Each small roller of a mecanum wheel needs a hard middle between its axle and its rubber.

- Axle: a fixed steel pin, 2 mm across. The roller turns on it freely and dry.
- A TPE tread is moulded round this part afterwards: 25.8 mm long, 12 mm across in the middle and 9 mm at the ends. It must not work its way off.
- The hub's end walls stand 13.3 mm each way from the roller's middle. Rubber must not rub on them.
- Up to 45 N presses on one roller.
- 180,000 a year.
- The maker's moulds open in one straight line.

At 180,000 a year this is a moulding, and polypropylene suits both neighbours: it slides on steel without grease, and a suitable grade of TPE bonds to it.

The core is thickest in the middle, 6.8 mm across, and narrows to 5.6 mm at its ends. That shape traps the tread even if the bond fails, and leaves rubber 2.6 mm thick in the middle and 1.7 mm at the ends.

It is 26.1 mm long, so it stands 0.15 mm proud of the tread at each end. If the roller drifts sideways, hard plastic meets the hub's wall and the rubber stays clear. The free gap is 0.25 mm at each end.

The bore is 2.2 mm in the middle and opens slightly toward both ends, because two core pins meet there and have to draw out. The roller therefore bears mostly on its middle. Small chamfers guide the axle in.

CAD program (FreeCAD, mm):

```python
"""Roller core."""

import math
import FreeCAD as App
import Part
from FreeCAD import Vector

ROLLER_L = 25.8
CORE_D, CORE_END_D, CORE_PROUD = 6.8, 5.6, 0.15
ROLLER_PIN = 2
PLAY, LEAD_IN = 0.2, 0.3  # on the diameter of moulded running fits, and the chamfer at their mouths


def lean(height, angle):
    """What a drafted wall gives way over this height."""
    return abs(height) * math.tan(math.radians(angle))


end, bore = ROLLER_L / 2 + CORE_PROUD, (ROLLER_PIN + PLAY) / 2
mouth = bore + lean(end, 0.6)
upper = [(bore, 0), (mouth, end - LEAD_IN), (mouth + LEAD_IN, end), (CORE_END_D / 2, end), (CORE_END_D / 2, ROLLER_L / 2), (CORE_D / 2, 0)]
lower = [(x, -z) for x, z in reversed(upper[1:-1])]
profile = Part.makePolygon([Vector(x, 0, z) for x, z in upper + lower + upper[:1]])
core = Part.Face(profile).revolve(Vector(0, 0, 0), Vector(0, 0, 1), 360)

result = core
Part.show(result)
```
